A claw full of sacks hangs under the tip of a boom and must find its own plumb line. This part is the joint between the two. The upper pin's axis is the datum.

- Upper pin: 12 mm, level, in two lugs with 24 mm between them. The boom's flat underside is 21 mm above it.
- Lower pin: 12 mm, 32 mm below and at right angles to the upper one.
- On the lower pin hangs a flat eye, 16 mm thick and 24.9 mm wide, whose square top stands 11.5 mm above that pin.
- The boom tilts from 46° below level to 6° above. The claw must also swing 60° to each side about the lower pin.
- Load: 2.4 kN, hanging, with jerks when a sack catches.
- 300 a year, for dusty yards.

Two crossed pins 32 mm apart fit in one small block, 30 × 23 × 56 mm, milled from C45. Two cross-drilled holes and one slot make the whole joint, with no weld in the load path.

The 23 mm width goes between the lugs with 1 mm to spare. The block ends 12 mm above the upper pin, so its corners swing on a radius of 19.2 mm and pass under the boom, 21 mm away.

Below, a 17 mm slot takes the 16 mm eye. As the claw swings sideways, the eye's top corners sweep a radius of 17 mm about their pin, so the slot's floor lies 17.5 mm above it.

The two legs are 6.5 mm thick. Beside the 12.1 mm pin holes they keep 142 mm² of steel, and 2.4 kN puts only 17 MPa there. That leaves ample room for jerks.

The part in build123d (millimetres):

```python
"""Hanger link. Its upper pin lies along y, at the origin; the lower one crosses the fork."""

from build123d import *

CARDAN_L, CARDAN_W, CARDAN_END, CARDAN_PINS, CARDAN_HOLE = 30, 23, 12, 32, 12.1  # the link with two crossed pins under the boom
CARDAN_SLOT = (17, 17.5)  # width, and its floor above the lower pin
UNDER_TOP = (Align.CENTER, Align.CENTER, Align.MAX)

width, floor = CARDAN_SLOT
with BuildPart() as link:
    with Locations((0, 0, CARDAN_END)):
        Box(CARDAN_L, CARDAN_W, CARDAN_PINS + 2 * CARDAN_END, align=UNDER_TOP)
    with Locations((0, 0, floor - CARDAN_PINS)):
        Box(width, CARDAN_W, floor + CARDAN_END, align=UNDER_TOP, mode=Mode.SUBTRACT)
    with Locations(Plane.XZ, Plane.YZ * Pos(0, -CARDAN_PINS)):
        Hole(CARDAN_HOLE / 2)

result = link.part
```
